In a spring-driven record player, a speed governor spins upright at up to 880 rpm, and this is its shaft. Taking the top face of the lower motor plate as zero, it stands on a 4 mm ball with its top at -2.7, in a 5 mm bore that ends at 2. A sleeve with a 5 mm bore, 14 mm long, rests with its underside at 4 on a 0.7 mm clip for a 4 mm groove, and slides up to 1.9 mm. A collar with a 6 mm bore, 8 mm long, is slid on from below and must come to rest at 65 to 73. The driving wheel is at 74 to 78, 38.1 mm away: 120 teeth, module 0.5, left-hand 30 degree helix, profile shift -0.3, turning clockwise from above. It must be geared up ten times. A 4 mm bush lies at 80 to 86; leave 0.6 mm float. Torque stays under 0.1 N m. 400 a year are needed.

Ten to one against 120 teeth means a 12-tooth pinion, with a right-hand helix to match. Driven this way, its thrust presses the shaft down on the ball. A profile shift of +0.3 balances the wheel's and brings the tooth roots to 5.98 mm, just above the 5.95 mm shaft, so the hob clears the shaft beside the teeth.

The pinion runs from 73 to 79. Its lower end is the stop for the collar, and the land under the bush ends at 79.4 for the 0.6 mm float. From there down every diameter shrinks: 5.95 for the collar, 4.95 for the sleeve from height 20.4 down. Both parts therefore slide on from the foot. The sleeve at full lift ends at 19.9, clear of the step.

A groove 0.75 mm wide and 4 mm across takes the clip. The shaft is turned from C45, with a 3.95 mm top pivot. The foot is hardened and ground, since it spins on the ball at full speed.

CAD program (FreeCAD, mm):

```python
"""Governor shaft. The top face of the lower motor plate is at z = 53."""

from math import acos, atan, cos, degrees, pi, radians, sin, tan
import FreeCAD as App
import Part
from FreeCAD import Vector

PLAY = 0.05
BACKLASH = 0.08
GOVERNOR_PINION = (0.5, 12, 0.3, 30)
PLATE = 3
UPPER = 134
BUSH_WALL, BUSH_L, END_FLOAT = 2, 4, 0.6  # flanged bushes of oil-soaked bronze; the length is under the flange
GOVERNOR_Z, FIBRE_T, PINION_L = 127, 4, 6


def pitch_radius(gear):
    return gear[0] * gear[1] / 2 / cos(radians(gear[3]))


def tip_radius(gear):
    return pitch_radius(gear) + gear[0] * (1 + gear[2])


def polar(r, angle, z):
    return Vector(r * cos(radians(angle)), r * sin(radians(angle)), z)


BALL_D = 4
STEP_TOP = 55
STEP_DEPTH = 7.5
SLEEVE_Z = 57
SLEEVE_H = 14
SLEEVE_LIFT = 1.2


def turned(points):
    """A body of revolution about z through points (radius, z)."""
    outline = Part.makePolygon([Vector(r, 0, z) for r, z in [*points, points[0]]])
    return Part.Face(outline).revolve(Vector(0, 0, 0), Vector(0, 0, 1), 360)


def steps(start, *lands, chamfer=0.3):
    """The profile of a stepped shaft: lands are (diameter, z at which it ends); both ends are chamfered."""
    points = [(0, start), (lands[0][0] / 2 - chamfer, start)]
    for (d, end), begin in zip(lands, [start + chamfer, *(end for _, end in lands)]):
        points += [(d / 2, begin), (d / 2, end)]
    return [*points[:-1], (d / 2, end - chamfer), (d / 2 - chamfer, end), (0, end)]


def spline(points):
    curve = Part.BSplineCurve()
    curve.interpolate(points)
    return curve.toShape()


def toothed(gear, z, width):
    """An involute helical gear from z up; half way up, a tooth points along +x."""
    module, count, shift, helix = gear
    pressure = atan(tan(radians(20)) / cos(radians(helix)))
    pitch, tip = pitch_radius(gear), tip_radius(gear)
    base, root, twist = pitch * cos(pressure), tip - 2.25 * module, degrees(width * tan(radians(helix)) / pitch)

    def involute(a):
        return tan(a) - a

    def half(r):
        return degrees((pi / 2 + 2 * shift * tan(radians(20)) - BACKLASH) / count + involute(pressure) - involute(acos(min(base / r, 1))))

    radii = [root + (tip - root) * k / 4 for k in range(5)]
    edges = []
    for at in (360 * k / count - twist / 2 for k in range(count)):
        rise, fall = [polar(r, at - half(r), z) for r in radii], [polar(r, at + half(r), z) for r in radii[::-1]]
        edges += [
            spline(rise),
            Part.makeLine(rise[-1], fall[0]),
            spline(fall),
            Part.makeLine(fall[-1], polar(root, at + 360 / count - half(root), z)),
        ]

    spine = Part.Wire([Part.makeLine(Vector(0, 0, z), Vector(0, 0, z + width))])
    guide = Part.makeHelix(360 / twist * width, width, 1)
    guide.translate(Vector(0, 0, z))
    sweep = Part.BRepOffsetAPI.MakePipeShell(spine)
    sweep.setAuxiliarySpine(guide, True, 0)
    sweep.add(Part.Wire(edges))
    sweep.build()
    sweep.makeSolid()
    return sweep.shape()


SHOULDER_Z, PIVOT_TOP = UPPER + PLATE - BUSH_L - END_FLOAT, UPPER + PLATE + BUSH_WALL
GOVERNOR_PINION_Z = GOVERNOR_Z + (FIBRE_T - PINION_L) / 2
BALL_Z = STEP_TOP - STEP_DEPTH - 1.5 + BALL_D / 2 / sin(radians(59))

shaft = turned(steps(BALL_Z + BALL_D / 2, (5 - PLAY, SLEEVE_Z - 0.75), (4, SLEEVE_Z), (5 - PLAY, SLEEVE_Z + SLEEVE_H + 2 * SLEEVE_LIFT),
                     (6 - PLAY, SHOULDER_Z), (4 - PLAY, PIVOT_TOP)))

result = shaft.fuse(toothed(GOVERNOR_PINION, GOVERNOR_PINION_Z, PINION_L)).removeSplitter()
Part.show(result)
```
